Control circuits of a drawout circuit breaker pass through sprung fingers in the fixed cradle, which slide on metal tracks on top of the breaker. This part carries the tracks, at up to 230 V. Distances run from the front screw row, heights from the support flanges.

- Supports: M4 at 0 and 34 mm, 133 mm either side of centre, on flanges that reach in to 126 mm. The case wall stands at 52 mm.
- Ways: 24 at 9.5 mm pitch, from 108.5 mm left of centre to 110 mm right; 1–4, 11, 12 and 18–24 are wired.
- Front tracks: −25 to −2 mm, top 9.76 mm high. Rear tracks: 6 to 48 mm, top 3.76 mm high.
- Each track is 4.8 × 0.76 mm strip with a leg at each end; barbs catch 5 mm under the strip.
- Connected, an idle finger foot stands at −40.5 mm.
- Fins, 8 mm apart, part the ways. They reach down to 6.76 mm over the front tracks and 0.76 mm over the rear, and step down between 2.5 and 5 mm.
- Beyond the fins a leg stands at each end, 116 to 127 mm from centre, and reaches down to 3.76 mm; the deck slides past both.
- The breaker's cover lies under the deck's front, as far back as −23.7 mm; its top is at −0.24 mm.
- The deck enters rear end first and must find its way between the fins.
- 3,000 a year.

The deck has to hold 26 live tracks at two heights and slide between fins that hang lower than the track tops. It is injection moulded in flame-retardant glass-filled nylon, which insulates and gives all the lands and slots in one shot.

Each way has a land 3 mm high, so the track stands up between its fins while the floor passes 0.76 mm below them. The lands are 6 mm wide in an 8 mm gap, about 1 mm clear each side. Their rear ends narrow to 2.4 mm and so centre the deck as it enters. The same ends slope down 1.8 mm, which lifts the fingers on to the tracks.

The front lands run on ahead of the tracks to carry the idle feet. All 24 ways have lands, but only the 13 wired ones have slots. Under each track, 3 mm of land and 2 mm of floor make the 5 mm that the barbs need. The front platform is hollow underneath, which keeps its roof at 2 mm.

CAD program (build123d, mm):

```python
"""Contact deck. The brief's zero lies at y = 94, z = 358.24; x runs from the centre, y to the rear."""

import math
from functools import partial
from build123d import *

GA22 = 0.76
CLEAR = {3: 3.4, 4: 4.5, 5: 5.5, 6: 6.6, 8: 9}  # clearance holes, ISO 273
STRIP_WAYS = 24
STRIP_PITCH = 9.5
STRIP_HALF = STRIP_WAYS * STRIP_PITCH / 2
FRONT_TRACK = (69, 92, 368)
REAR_TRACK = (100, 142, 362)
LAND, LAND_HEIGHT, DECK_FLOOR = 6, 3, 2  # each track lies on a land, between two fins of the terminal strip
TRIP_WAYS, DRIVER_WAYS, AUX_WAYS = (0, 1, 2, 3), (10, 11), (20, 21, 22, 23)  # six free ways part the trip unit's 24 V from the mains
CHARGED_WAY, MOTOR_WAY, SHUNT_WAY = 17, 18, 19  # the other ways are spare
WIRED_WAYS = (*TRIP_WAYS, *DRIVER_WAYS, CHARGED_WAY, MOTOR_WAY, SHUNT_WAY, *AUX_WAYS)
CASE_X = 142.5
CASE_Y0 = 146
DECK_Z, DECK_SCREWS = 358.24, [(s * 133, y) for s in (-1, 1) for y in (94, 128)]
COVER_END = 70.5
STRIP_X = [k * STRIP_PITCH - STRIP_HALF for k in range(STRIP_WAYS)]
CONTACT_X = [x + 5.5 for x in STRIP_X]


def outline(*corners):
    """A polygon; a third number rounds that corner."""
    points = [c[:2] for c in corners]
    if sum(a[0] * b[1] - b[0] * a[1] for a, b in zip(points, points[1:] + points[:1])) < 0:
        points.reverse()
    with BuildSketch() as s:
        Polygon(*points, align=None)
        for radius in sorted({c[2] for c in corners if len(c) > 2 and c[2]}):
            wanted = [c[:2] for c in corners if c[2:] == (radius,)]
            fillet([v for v in s.vertices() if any(math.dist((v.X, v.Y), p) < 1e-5 for p in wanted)], radius)
    return s.sketch


def rect(u0, u1, v0, v1, r=0):
    return outline((u0, v0, r), (u1, v0, r), (u1, v1, r), (u0, v1, r))


def window(centre, width, height, r=0):
    return rect(centre[0] - width / 2, centre[0] + width / 2, centre[1] - height / 2, centre[1] + height / 2, r)


def disc(centre, d):
    with BuildSketch() as s:
        with Locations(centre):
            Circle(d / 2)
    return s.sketch


PLANES = {"x": (Plane.YZ, 1), "y": (Plane.XZ, -1), "z": (Plane.XY, 1)}


def pad(axis, start, end, *sketches, taper=0, mode=Mode.ADD):
    """Extrudes sketches along an axis from start to end; with taper they narrow on the way."""
    plane, sign = PLANES[axis]
    base, length = plane.offset(sign * start), sign * (end - start)
    solids = []
    for face in (f for s in sketches for f in s.faces()):
        solid = Solid.extrude(base * face, base.z_dir * length)
        if taper:
            walls = [f for f in solid.faces() if abs(f.normal_at().dot(base.z_dir)) < 0.5]
            solid = solid.draft(walls, base, math.copysign(1, length) * taper)
        solids.append(solid)
    add(solids, mode=mode)


cut = partial(pad, mode=Mode.SUBTRACT)


def holes(axis, start, end, d, centres, taper=0):
    cut(axis, start, end, *[disc(c, d) for c in centres], taper=taper)


xs, rear, step, half = [CONTACT_X[k] for k in WIRED_WAYS], CASE_Y0 - 0.5, FRONT_TRACK[1] + 3, STRIP_HALF - 0.5
platform = FRONT_TRACK[2] - GA22 - LAND_HEIGHT
with BuildPart() as p:
    pad("z", DECK_Z, DECK_Z + 3, rect(-CASE_X, CASE_X, COVER_END, rear, 2))
    cut("z", DECK_Z + 3, DECK_Z, rect(-half - 5, half + 5, step, rear + 1), taper=1)
    pad("z", DECK_Z, DECK_Z - DECK_FLOOR, rect(-half - 8, half + 8, step - 2, rear))
    pad("z", DECK_Z, platform, rect(-half, half, 47, step, 1), taper=1)
    cut("z", DECK_Z, platform - DECK_FLOOR, rect(2 - half, half - 2, 49.5, 91), taper=1)
    for (y0, y1, z), start, edge in ((FRONT_TRACK, 48, step - 0.2), (REAR_TRACK, REAR_TRACK[0] - 3, rear - 0.2)):
        top, floor = z - GA22, z - GA22 - LAND_HEIGHT
        side = [(LAND / 2, start), (LAND / 2, y1), (1.2, edge)]
        land = outline(*side, *[(-x, y) for x, y in side[::-1]])
        pad("z", floor, top, *[Pos(x, 0) * land for x in CONTACT_X], taper=1)
        cut("x", -STRIP_HALF, STRIP_HALF, outline((y1 + 0.5, top), (edge, top - 1.8), (edge, z), (y1 + 0.5, z)))  # leads the fingers on to the tracks
        slots = [(x, y) for x in xs for y in (y0 + 0.7, y1 - 0.7)]
        cut("z", top, floor, *[window(c, LAND + 1, 1.5) for c in slots])
        cut("z", floor, DECK_Z - DECK_FLOOR, *[window(c, 4.76, 1.5) for c in slots])
    cut("z", DECK_Z, platform - DECK_FLOOR, *[window((x, FRONT_TRACK[1] - 0.7), 5.8, 2.5) for x in xs], taper=1)
    holes("z", DECK_Z, DECK_Z + 3, CLEAR[4], DECK_SCREWS)

result = p.part
```
